The upper eye of a spring strut swings through about 20° on a fixed 7.94 mm steel post between two brackets. Measured from the inner bracket's face, the outer one is at 24 mm, and the eye, 6 mm wide with a 10 mm bore, must stay between 6.8 and 12.8 mm. This part lets it turn and keeps it in that place. The strut pushes with up to 132 N at full travel. Nobody will oil the joint, and indoor dust reaches it. Four go into each rover, or 400 a year.

Bearing and spacer can be one piece if it fills the whole gap. Acetal runs dry on steel, and the load is light: even over the eye's 6 mm alone it is 132 / (7.94 × 6) = 2.8 MPa.

The bush is 23.6 mm long, which leaves 0.4 mm of end float. A 10.08 mm spigot, 12.6 mm long, presses through the eye and reaches on toward the inner bracket. A 13 mm collar, 11 mm long, stops against the eye's other face and fills the outer side. The shoulder between them therefore sets the eye's position.

The bore is 8.1 mm as turned. The 0.08 mm press fit closes it a little inside the eye, and it must still turn on the post. A 0.3 mm lead-in starts the spigot straight. Outside and bore are cut in one chucking, so they run true to each other.

CAD program (OpenSCAD, mm):

```openscad
// Eye bush. Pressed into the damper's upper eye up to its shoulder at z = 0, it fills the fork and turns on the strut post. z runs toward the inner bracket, whose face is at z = 12.8.

$fn = 96;

BODY_X = 134;
POD_X = 98;
X_T = 6;
X_IN = BODY_X - X_T;
FORK_X = POD_X + X_T;  // the inner bracket's face; the outer bracket's is X_IN
ARM_T = 8;
BUSH_FLANGE = 1;
THRUST_T = 1.2;
END_FLOAT = 0.4;
ARM_OUT = X_IN - THRUST_T - BUSH_FLANGE;
ARM_IN = ARM_OUT - ARM_T;
LEAD_IN = 0.3;
STRUT_EYE_W = 6;
TOP_BORE = 10;
SLEEVE_FLANGE = 1;
STRUT_X = ARM_IN - SLEEVE_FLANGE - STRUT_EYE_W / 2;
EYE_BUSH_D = 13;
EYE_BUSH_BORE = 8.1;
EYE_BUSH_PRESS = 0.08;

// A diameter from start to end along z, with a lead-in at the start.
function led_in(d, start, end) = [
    [d / 2 - LEAD_IN, start],
    [d / 2, start + sign(end - start) * LEAD_IN],
    [d / 2, end]
];

EYE_BUSH_X = STRUT_X + STRUT_EYE_W / 2;
EYE_BUSH_PROFILE = concat(
    led_in(TOP_BORE + EYE_BUSH_PRESS, EYE_BUSH_X - FORK_X - END_FLOAT / 2, 0),
    [[EYE_BUSH_D / 2, 0], [EYE_BUSH_D / 2, EYE_BUSH_X - X_IN + END_FLOAT / 2]]
);

// A solid of revolution about z through [radius, z] corners, with a bore through it.
module bored(profile, bore) {
    rotate_extrude()
        polygon(concat(
            [[bore / 2, profile[0][1]]],
            profile,
            [[bore / 2, profile[len(profile) - 1][1]]]
        ));
}

bored(EYE_BUSH_PROFILE, EYE_BUSH_BORE);
```
